A fixed axle carries a track's front wheel and is moved to tension the track. All positions are from the wheel's middle.

Two bearings of 12 mm bore sit between 4 and 12 mm out on each side. The axle then passes slots 12.2 mm wide in the side plates (21 to 25.76) and 12.6 mm wide in guide blocks (25.76 to 37.76). Outside each block come a 2 mm washer and an M12 lock nut, 14.4 mm high, tightened to 25 N m on greased threads, which is about 15 kN of pull.

An M5 tension screw on each side, square to the axle at 31.76 mm, must draw it forward. The fitter has to turn the axle until it lines up with these screws, and stop it turning while the nuts are tightened. The belt pulls with up to 400 N. Nothing may reach beyond 60 mm. Expect water and grit; make 300 a year.

The nuts' pull governs, not the belt. The tension screws need threaded M5 cross holes, and beside one of them only 54 mm² of the 12 mm axle is left. 15 kN there makes about 280 MPa, above the yield of soft 303. So the axle is turned from 420 stainless, hardened and tempered, and its shank ground to 11.98 mm to slide through the bearings.

It is 110 mm long. The M12 threads are 18 mm long and start at 37 mm, just inside the block's outer face, so the nut always clamps. Their crests are 11.96 mm, which lets the bearings pass over them.

Each end has a 6 mm hexagon socket, 6.5 mm deep. A key there turns the cross holes into line and holds the axle against the nut. The cross holes have 6 mm countersunk mouths, so the screw finds its thread without being seen.

The model, in build123d:

```python
"""Idler axle. M12 at both ends; the tension screws run in its two cross holes. Hardened and tempered, it bears 40 kN there, against 15 from the nuts."""

from math import hypot, radians, tan
from build123d import *

DRILL_POINT = 0.3  # height of a 118 degree point over its diameter
B6001 = (12, 28, 8, 17.1)
SLIP = 0.02
PLATE_T = 4.76  # the stock plate nearest to 5
PLATE_IN = 21
PLATE_OUT = PLATE_IN + PLATE_T
IDLER_AXLE_D = B6001[0]
IDLER_AXLE_END = 55
IDLER_THREAD = 18
CREST_D = 11.96  # of the axle's M12 threads (6g), which the bearings pass freely
HEX_AF, HEX_PLAY, HEX_DEPTH, HEX_DRILL, HEX_MOUTH = 6, 0.05, 6.5, 8.5, 7.2  # a key in either end of the axle turns its cross holes into line, and holds it against the nuts
CROSS_MOUTH = 6  # leads the tension screw into its cross hole
BLOCK_T = 12
TENSION_U = PLATE_OUT + BLOCK_T / 2


def contour(corners):
    """A turned contour as (diameter, z) points, from low z to high; a third number chamfers that corner, at an end against the end face."""
    points = []
    for k, (d, z, *size) in enumerate(corners):
        if not size:
            points.append((d, z))
            continue
        for d2, z2 in (corners[k - 1][:2] if k else (d - 1, z), corners[k + 1][:2] if k < len(corners) - 1 else (d - 1, z)):
            run = hypot((d2 - d) / 2, z2 - z)
            points.append((d + (d2 - d) * size[0] / run, z + (z2 - z) * abs(size[0]) / run))
    return points


def section(outside, inside=None):
    """The half section between an outer contour and a bore, to revolve about Z."""
    inside = inside or [(0, outside[0][1]), (0, outside[-1][1])]
    with BuildSketch() as sketch:
        Polygon(*[(d / 2, z) for d, z in outside + inside[::-1]], align=None)
    return Plane.XZ * sketch.sketch


IDLER_SHANK = IDLER_AXLE_END - IDLER_THREAD
IDLER_AXLE = contour([(CREST_D, -IDLER_AXLE_END, 1.2), (CREST_D, -IDLER_SHANK), (IDLER_AXLE_D - SLIP, -IDLER_SHANK), (IDLER_AXLE_D - SLIP, IDLER_SHANK), (CREST_D, IDLER_SHANK), (CREST_D, IDLER_AXLE_END, 1.2)])

with BuildPart() as socket:
    revolve(section([(HEX_AF, -HEX_DRILL), (HEX_AF, (HEX_AF - HEX_MOUTH) / 2 / tan(radians(30))), (HEX_MOUTH, 0)], [(0, -HEX_DRILL - DRILL_POINT * HEX_AF), (0, 0)]), Axis.Z)
    with BuildSketch():
        RegularPolygon((HEX_AF + HEX_PLAY) / 2, 6, major_radius=False)
    extrude(amount=-HEX_DEPTH)
with BuildPart() as axle:
    revolve(section(IDLER_AXLE), Axis.Z)
    with Locations(*[Location((IDLER_AXLE_D / 2, 0, k * TENSION_U), (0, 90, 0)) for k in (-1, 1)]):
        CounterSinkHole(5 / 2, CROSS_MOUTH / 2, counter_sink_angle=90)
    with Locations((0, 0, IDLER_AXLE_END), Location((0, 0, -IDLER_AXLE_END), (180, 0, 0))):
        add(socket.part, mode=Mode.SUBTRACT)

result = axle.part
```
